This piece carries the front idler axle of a rubber-tracked mower and slides to tension the track. The datum is the centre of the fixed beam's front end; the beam is 60 mm high and 40 wide. A 50 x 30 mm guide bar, centred on the beam, reaches 100 mm forward and is joined to the piece. A push strap, 36 mm wide, lies 31 mm up and reaches 90 mm forward. The axle's 25 mm sleeve crosses 130 mm forward and 12 mm up. The piece must be able to move back 40 mm. Wheel hubs leave 48 mm of width. Ahead of the axle, the track's teeth sweep everything beyond 58 mm from it; behind, they pass at least 58 mm above and below it. Loads are 3.1 kN rearward and 3.75 kN upward. The shop needs 600 a year, for use in mud.

A hollow piece can swallow the guide bar and hold the axle sleeve in two walls, so I saw it from 60 x 40 x 4 S235 box. The inside is 52 x 32 mm, which lets the 50 x 30 bar in with room to line up before welding. The tube sits 1 mm above the beam's centre line: its floor touches the bar's underside and its top meets the strap.

It starts 40 mm ahead of the beam, which is the whole slide, and is 120 mm long. Welding the bar round the tube's rear end would miss the 40 mm: a 4 mm fillet there meets the beam after 36 mm. So each side wall has two 12 mm holes on the bar's centre line, 15 and 45 mm from the rear end, to plug weld the bar through; the rear end stays free of weld. The front end is 30 mm past the axle; its lower corner is then 51 mm from the axle, inside the 58 mm that the teeth leave. A 25 mm hole goes through both side walls. The upward load, 30 mm beyond the bar's end, gives 3,750 x 30 / 11,500 = 10 MPa. It acts 60 mm ahead of the middle of the four plugs, so the front ones carry at most 3,750 / 4 + 3,750 x 60 / (4 x 15) = 4,690 N each, or 41 MPa over their 113 mm2.

The part in CadQuery (millimetres):

```python
"""Idler head, drawn on its side: X forward, Y up, Z to the machine's right.

The origin is the middle of its rear end, 40 mm ahead of the brief's datum and 1 mm above it.
"""

import cadquery as cq

FRONT_IDLER = (470, 114)
BEAM_W = 40
BEAM_H = 60
LOWER_WALL = 4
BEAM_TOP = 132
BEAM_Z = BEAM_TOP - BEAM_H / 2
LOWER_BEAM_X = (-240, 340)
SLIDE, SLIDE_PLAY = 40, 1
HEAD_X = (LOWER_BEAM_X[1] + SLIDE, 500)
SLEEVE_D = 25


def holes(d, points, depth=2000):
    """Holes square to the XY plane, reaching depth to both sides of it."""
    return cq.Workplane("XY").pushPoints(points).circle(d / 2).extrude(depth, both=True)


def tube(w, h, wall, length):
    """What the saw cuts: box section w across and h high, along X."""
    r = 1.5 * wall
    outside = cq.Workplane("YZ").rect(w, h).extrude(length).edges("|X").fillet(r)
    inside = (
        cq.Workplane("YZ")
        .rect(w - 2 * wall, h - 2 * wall)
        .extrude(length)
        .edges("|X")
        .fillet(r - wall)
    )
    return outside.cut(inside)


HEAD_HOLE = (FRONT_IDLER[0] - HEAD_X[0], FRONT_IDLER[1] - BEAM_Z - SLIDE_PLAY)
PLUG_D, PLUG_HOLES = 12, [(x, -SLIDE_PLAY) for x in (15, 45)]  # plug welds to the guide bar, on its centre line; no weld on the rear end

result = (
    tube(BEAM_H, BEAM_W, LOWER_WALL, HEAD_X[1] - HEAD_X[0])
    .cut(holes(SLEEVE_D, [HEAD_HOLE]))
    .cut(holes(PLUG_D, PLUG_HOLES))
)
```
